In a toy's clockwork, this gear takes power from the main wheel and passes it on, faster, toward a spark wheel. It must turn 5 times for each turn of the main wheel, and the next pinion 5 times for each of its own.

Positions along the axis are in mm from midway between the motor plates:
- Main wheel: brass, 50 teeth, module 0.6, shift −0.4, from 6.05 to 6.81; 17.95 between axes.
- Next pinion: plastic, 8 teeth, module 0.5, shift +0.4, from 3.3 to 5.9; 11.95 between axes. On the same shaft, a wheel of 18.5 diameter lies from 2.3 to 3.3.
- Own shaft: steel, 1.5 diameter, plain, with a collar whose face is at 2.3. The gear must not slip on it.
- Motor plate: inner face at 8.9.

It runs at about 180 rpm, dry. If the train jams, the teeth see 5.3 N. We make 30,000 toys a year, with one in each.

Both ratios are 5, so the gear needs a 10-tooth pinion of module 0.6 and a 40-tooth wheel of module 0.5. Moulding them in one piece keeps them concentric and saves a joint. Acetal runs dry against brass and against another plastic.

The wheel lies from 4.2 to 5.2, inside the next pinion's length. The pinion stands 2.6 beyond it, to 7.8, so the main wheel meets it with room on both sides.

Below the wheel a boss reaches back to the shaft's collar and sets the position. It is only 3.2 across, because the neighbouring 18.5 wheel turns beside it: 11.95 − 9.25 − 1.6 leaves 1.1.

The pinion is shifted by +0.4, which thickens the roots of its ten teeth, and the wheel by −0.4 to match its mate. The bore is 1.46 for a press fit on the plain 1.5 shaft, with a lead-in at the boss. Wheel and pinion are one piece, so the load between them doesn't pass through this fit; it only has to overcome the friction of the shaft's pivots. The gate sits on the pinion's free end, inside the roots of the teeth: its mark touches nothing there, while on the boss's end it would hold the gear off the collar.

The model, in CadQuery:

```python
"""Second wheel. z = 0 is the wheel's face on the boss's side, 4.2 from midway between the motor plates; the pinion rises along +z."""

import math
import cadquery as cq

PRESS = 0.04  # interference of press fits
LEAD_IN = 0.3
SHAFT_D = 1.5
SHAFT_COLLAR = (2.3, 0.8)  # diameter and length; the boss is pressed up to it
MAIN_MODULE, FINE_MODULE, SHIFT, ADDENDUM, BACKLASH = 0.6, 0.5, 0.4, 0.9, 0.1
PINION_TEETH = 10
SECOND_TEETH = 40
WHEEL_T = 1
SECOND_X = 4.2
SECOND_BOSS_D = 3.2
FINE_L = 2.6
GRIT_W = 3


def polar(centre, distance, degrees):
    return (centre[0] + distance * math.cos(math.radians(degrees)), centre[1] + distance * math.sin(math.radians(degrees)))


THIRD_X = GRIT_W / 2 + SHAFT_COLLAR[1]


def turned(profile):
    """A solid of revolution about z from (radius, z) corners."""
    return cq.Workplane("XZ").polyline(profile).close().revolve(360, (0, 0, 0), (0, 1, 0))


def teeth(module, count, shift):
    """Involute spur teeth of 20 degrees; one tooth points along x."""
    pitch, pressure = module * count / 2, math.radians(20)
    base, tip, root = pitch * math.cos(pressure), pitch + module * (ADDENDUM + shift), pitch - module * (1.25 - shift)
    involute = lambda a: math.tan(a) - a
    at_pitch = (module * (math.pi / 2 + 2 * shift * math.tan(pressure)) - BACKLASH * (0.7 if shift < 0 else 0.3)) / (2 * pitch)
    half = lambda r: math.degrees(at_pitch + involute(pressure) - involute(math.acos(min(base / r, 1))))
    low, o = max(base, root), (0, 0)
    middle = 0.55 * low + 0.45 * tip
    outline = cq.Workplane("XY").moveTo(*polar(o, root, -half(root)))
    for k in range(count):
        a, step = 360 * k / count, 360 / count
        if root < base:
            outline = outline.lineTo(*polar(o, base, a - half(base)))
        outline = (
            outline.threePointArc(polar(o, middle, a - half(middle)), polar(o, tip, a - half(tip)))
            .threePointArc(polar(o, tip, a), polar(o, tip, a + half(tip)))
            .threePointArc(polar(o, middle, a + half(middle)), polar(o, low, a + half(low)))
        )
        if root < base:
            outline = outline.lineTo(*polar(o, root, a + half(root)))
        outline = outline.threePointArc(polar(o, root, a + step / 2), polar(o, root, a + step - half(root)))
    return outline.close()


def press_bore(d, start, end):
    """The bore that is pressed on a shaft of d, with a lead-in where the shaft enters."""
    r = (d - PRESS) / 2
    return turned([(0, start), (r + LEAD_IN / 2, start), (r, start + math.copysign(LEAD_IN, end - start)), (r, end), (0, end)])


boss = SECOND_X - THIRD_X

gear = (
    teeth(FINE_MODULE, SECOND_TEETH, -SHIFT)
    .extrude(WHEEL_T)
    .union(teeth(MAIN_MODULE, PINION_TEETH, SHIFT).extrude(WHEEL_T + FINE_L))
    .union(cq.Workplane("XY").circle(SECOND_BOSS_D / 2).extrude(-boss))
)
gear = gear.edges(cq.selectors.NearestToPointSelector((0, 0, 0))).fillet(0.4)

result = gear.cut(press_bore(SHAFT_D, -boss, WHEEL_T + FINE_L))
```
